For a servo motor's encoder: the piece that carries a glass code disc and a small ring magnet on the rear end of the shaft. Depth counts rearward from the shaft's end face.

The shaft end is 9.98 mm in diameter, 20 mm long, with an M3 thread in its centre. A shim, 5 x 10 mm and nominally 0.5 mm thick, goes between shaft and hub to set the disc's height. The disc is 39 mm outside, 13 mm bore, 1 mm thick, front face at depth 1.1; it is bonded after being nudged true on the turning shaft, and light must pass it outside radius 14.9. The magnet is 12 x 8 x 2 mm, from depth 2.3.

Ahead of the disc a lens mount stands 13 mm from the axis, and the mount's floor lies from depth -12 forward. 3,000 rpm, 20,000 a year.

Every surface is round about one axis and the disc must run true, so the hub is turned from 6061 bar. Aluminium is light, and it doesn't shunt the magnet's field as steel would.

A 10 mm bore slides over 10 mm of the shaft's end, which keeps the hub square; the shim lies on its floor. One M3 screw through a 3.4 mm hole pulls it tight.

The disc rests on a flange 23 mm across and 2 mm thick. That gives the adhesive a wide ring, yet stays inside the light's path and 1.5 mm from the lens mount. The nose through the disc is 12.6 mm, 0.4 mm under its bore, so the disc can be moved until its tracks run true.

Behind it a 7.9 mm spigot centres the magnet, whose seat stands 0.2 mm past the disc so that the two don't touch. The body is 15 mm across, which leaves a 2.5 mm wall round the bore, and it ends 2 mm short of the mount's floor.

The part in FreeCAD (millimetres):

```python
"""Encoder hub.

z runs forward along the shaft's axis. The shaft's end face lies at z = -126, so a depth is -126 - z.
"""

import FreeCAD as App
import Part
from FreeCAD import Vector

EDGE = 0.5  # chamfer on turned edges and lead-ins
TOOL_NOSE = 0.4  # radius left in turned corners
THREADS = {3: (0.5, 2.5, 3.4, 7.5, 9), 4: (0.7, 3.3, 4.5, 9, 10.5), 5: (0.8, 4.2, 5.5, 12, 14)}
STUB_D = 10
SHAFT_END_Z = -126
ENCODER_BOARD_Z = -130
DETECTOR_H, READ_GAP = 0.9, 1  # the detector under the board, and the air between it and the disc's chrome, wider than the shaft's end float
CODE_DISC = (13, 39, 1)  # bore, outside, thickness
CODE_DISC_Z = ENCODER_BOARD_Z + DETECTOR_H + READ_GAP + CODE_DISC[2]
CODE_DISC_PLAY = 0.4  # on the hub's nose, to centre its tracks
SHIM = (5, 10, 0.5)  # DIN 988; it is chosen from 0.1 to 1 thick, to set the read gap
HUB_D, HUB_Z, HUB_END_Z = 15, -116, -130.5
HUB_FLANGE_D, HUB_FLANGE_T = 23, 2
HUB_FLOOR_Z = SHAFT_END_Z - SHIM[2]
TURN_MAGNET = (8, 12, 2)  # two latches on the board count its turns
TURN_MAGNET_Z = CODE_DISC_Z - CODE_DISC[2] - 0.2


def section(corners):
    """Half a section (radius, z), to revolve about z."""
    points = [Vector(r, 0, z) for r, z in corners]
    return Part.Face(Part.makePolygon(points + points[:1]))


HUB_OUTSIDE = [(HUB_D / 2 - 0.3, HUB_Z), (HUB_D / 2, HUB_Z - 0.3), (HUB_D / 2, CODE_DISC_Z + HUB_FLANGE_T), (HUB_FLANGE_D / 2, CODE_DISC_Z + HUB_FLANGE_T)]
HUB_NOSE_R, HUB_PILOT_R = (CODE_DISC[0] - CODE_DISC_PLAY) / 2, TURN_MAGNET[0] / 2 - 0.05
HUB_NOSE = [(HUB_PILOT_R - 0.3, HUB_END_Z), (HUB_PILOT_R, HUB_END_Z + 0.3), (HUB_PILOT_R, TURN_MAGNET_Z), (HUB_NOSE_R - 0.3, TURN_MAGNET_Z), (HUB_NOSE_R, TURN_MAGNET_Z + 0.3),
            (HUB_NOSE_R, CODE_DISC_Z), (HUB_FLANGE_D / 2, CODE_DISC_Z)]
HUB_BORE = [(STUB_D / 2 + EDGE, HUB_Z), (STUB_D / 2, HUB_Z - EDGE), (STUB_D / 2, HUB_FLOOR_Z)]

hole = THREADS[3][2] / 2
profile = section([*HUB_OUTSIDE, *HUB_NOSE[::-1], (hole, HUB_END_Z), (hole, HUB_FLOOR_Z), *HUB_BORE[::-1]])
hub = profile.revolve(Vector(0, 0, 0), Vector(0, 0, 1), 360)

# the turned corner between the hub and its flange
corner = [e for e in hub.Edges
          if isinstance(e.Curve, Part.Circle)
          and abs(e.Curve.Radius - HUB_D / 2) < 1e-4
          and abs(e.Curve.Center.z - (CODE_DISC_Z + HUB_FLANGE_T)) < 1e-4]
hub = hub.makeFillet(TOOL_NOSE, corner)

result = hub
Part.show(result)
```
